- A long lift cylinder stands beside a forklift's mast, held at its foot and its rod end. This part steadies the barrel near the top.
- Datum: the barrel's axis. The barrel is 63 mm across.
- Two blocks on the mast, each 20 wide and 36 high, are centred 50 to either side of the axis. Their faces lie 3 mm from the axis on the mast's side, with an M8 thread in the middle.
- The barrel must stay free to move lengthwise as it loads and warms.
- Side force: 300 N away from the mast, about 1% of the cylinder's thrust.
- It is put on after the cylinder stands in place, and hands pass near it.
- Two per truck, 400 a year.

The part has to go round a barrel that already stands there, so it is an open U with two feet. I cut it from 2 mm DC01 by laser, bend it, and tumble it to take off the sharp edges.

It is 36 mm high, like the blocks. The inside stands 32 mm from the axis against the barrel's 31.5. A strap bent from sheet strays by about 0.3 mm, and paint takes up some 0.1 mm more, so with a gap of only 0.1 mm some straps would grip. The gap of 0.5 mm keeps the barrel free to move lengthwise, and still steadies it.

The feet lie flat on the blocks, each with a 9 mm hole for its M8 screw, 50 mm from the axis. The weak place is the foot between screw head and leg, about 10 mm long. Half of the 300 N bends it with 1.5 N m. A section of 36 x 2 mm then sees about 62 MPa, which soft sheet bears.

CAD program (CadQuery, mm):

```python
"""Ram strap."""

import cadquery as cq

CLEAR = {3: 3.4, 4: 4.5, 5: 5.5, 6: 6.6, 8: 9, 10: 11, 12: 13.5, 16: 17.5, 20: 22}
RAM_D = 63
STRAP_Z = (1600, 1636)

r = RAM_D / 2 + 0.5  # the gap takes up the stray of the bends and the paint
t = 2  # sheet thickness
foot_bend = 4
top_bend = r - 1.2

# Left half of the bent sheet
half = (
    cq.Workplane("XY")
    .moveTo(-62, -3)
    .lineTo(-r - foot_bend, -3)
    .tangentArcPoint((-r, -3 + foot_bend), relative=False)
    .lineTo(-r, r - top_bend)
    .tangentArcPoint((-r + top_bend, r), relative=False)
    .lineTo(0, r)
    .lineTo(0, r + t)
    .lineTo(-r + top_bend, r + t)
    .tangentArcPoint((-r - t, r - top_bend), relative=False)
    .lineTo(-r - t, -3 + foot_bend)
    .tangentArcPoint((-r - foot_bend, -3 + t), relative=False)
    .lineTo(-62, -3 + t)
    .close()
    .extrude((STRAP_Z[1] - STRAP_Z[0]) / 2, both=True)
)

# Bolt hole in the foot
hole = cq.Workplane("XZ").center(-50, 0).circle(CLEAR[8] / 2).extrude(10, both=True)

result = half.cut(hole).mirror("YZ", union=True)
```
